On our wrapper the operator threads film by tipping a gate open. It turns about its foot on a level M8 bolt, and two of these hold the bolt. Call the bolt's axis the datum, with x toward the operator.

The base plate's top lies 12 below the axis and ends 21 behind it, on the operator's side. The gate's knuckle is 79 long and 16 across, and the two pieces stand 80 apart with it between them. Closed, the gate is upright, with its rear face 8 ahead of the axis. It must open by 60° toward the operator and then rest there by itself, on your part.

The gate reaches 510 above the axis, and someone will lean on it when it's open: count on 100 N at the top, shared by both pieces. The base plate belongs to a welded frame.

The lug can be hinge and stop in one, which saves a separate buffer. I cut it by laser from 8 mm S235 and weld it upright on the base plate.

Opened by 60°, the gate's rear face leans at 30° above level and passes 8 from the axis. The lug's top edge is a ramp on exactly that line, so the sheet lies flat on it. The ramp's flat reaches 21.5 beyond the point nearest the axis. Leaning on the gate makes 100 × 0.51 = 51 N·m, which is about 2.4 kN near the ramp's end, or 1.2 kN on each lug. With 25 mm of base along the load, 8 mm plate carries that easily.

The front edge is 7.5 ahead of the axis and so clears the closed gate by half a millimetre. The back edge ends 17.7 behind, still on the base plate. The hole is 8.3, a running fit for the bolt.

CAD program (OpenSCAD, mm):

```openscad
// Gate lug.

$fn = 96;

GATE_OPEN = 60;
KNUCKLE_D = 16;
GATE_HINGE_Z = 12;
GATE_LUG_T = 8;
GATE_RAMP = 25;

BORE_D = 8.3;
HORN_R = 2;
eps = 0.01;

function polar(radius, angle, about = [0, 0]) = about + radius * [cos(angle), sin(angle)];

// About the hinge, with y for the height; the open gate lies on its ramp.
module gate_lug() {
    radius = KNUCKLE_D / 2;
    front = 0.5 - radius;
    touch = polar(radius, 180 - GATE_OPEN);
    corner = polar((front - touch[0]) / sin(GATE_OPEN), 90 - GATE_OPEN, touch);
    horn = polar(GATE_RAMP, 90 - GATE_OPEN, touch);

    difference() {
        linear_extrude(GATE_LUG_T)
            hull() {
                translate([front, -GATE_HINGE_Z])
                    square([horn[0] - front, GATE_HINGE_Z]);
                translate([horn[0] - HORN_R, horn[1] - HORN_R / tan(GATE_OPEN / 2)])
                    circle(HORN_R);
                translate([front + radius, corner[1] - radius * tan(GATE_OPEN / 2)])
                    circle(radius);
            }
        translate([0, 0, -eps])
            cylinder(d = BORE_D, h = GATE_LUG_T + 2 * eps);
    }
}

gate_lug();
```
